Across a rover's deck lies a bar that turns about a vertical pivot at its middle and makes one rocker arm fall as the other rises. Two clamps of 12.7 mm bore and 6.35 mm width hold it 13.47 mm either side of the pivot. At each end, flat plates above and below carry a ball joint 178 mm from the pivot; vertical M3 bolts through the bar hold them at 168.2 and 158.4 mm. With a whole side's weight on one raised rear wheel, each ball pulls with about 170 N, level and square to the bar. Flex there lets the body tilt, so a few millimetres is the limit. The ball joint needs the space beyond 172 mm. One per rover, 20 a year.

The bar is a beam held at its middle, so bending at the clamps decides it. The arm from clamp to ball is 161 mm, and 170 N gives 27 N m.

The clamps fix the diameter at 12.7 mm. Solid 6061-T6 then sees about 135 MPa, half its yield, and bends 2.7 mm at the ball. A tube with a 1.6 mm wall would hold too, but would bend 3.9 mm, so I keep it solid; the extra mass is small.

Drawn bar already has the size for the clamps, so it is only sawn to 343 mm and cross-drilled. Two 3.4 mm holes at each end take the bolts, the outer one 3.3 mm from the end. They lie where little bending is left. The middle stays plain, so the bar can be slid in its clamps until it is centred.

The part in CadQuery (millimetres):

```python
"""Differential bar, along z from one end; the pivot is at half its length, and the vertical bolts run along y."""

import cadquery as cq

RING = 9.78                                    # from bolt to bolt, and from the outer bolt to the ball
CLEAR = 3.4
TUBE_D = 12.7
BAR_L = 343
BALL_OUT = 6.5


def beam_bolts(length):
    return [length + BALL_OUT - k * RING for k in (1, 2)]


BAR_BOLTS = beam_bolts(BAR_L) + [BAR_L - z for z in beam_bolts(BAR_L)]

rod = cq.Workplane("XY").circle(TUBE_D / 2).extrude(BAR_L)
bolts = (
    cq.Workplane("XZ")
    .pushPoints([(0, z) for z in BAR_BOLTS])
    .circle(CLEAR / 2)
    .extrude(TUBE_D, both=True)
)

result = rod.cut(bolts)
```
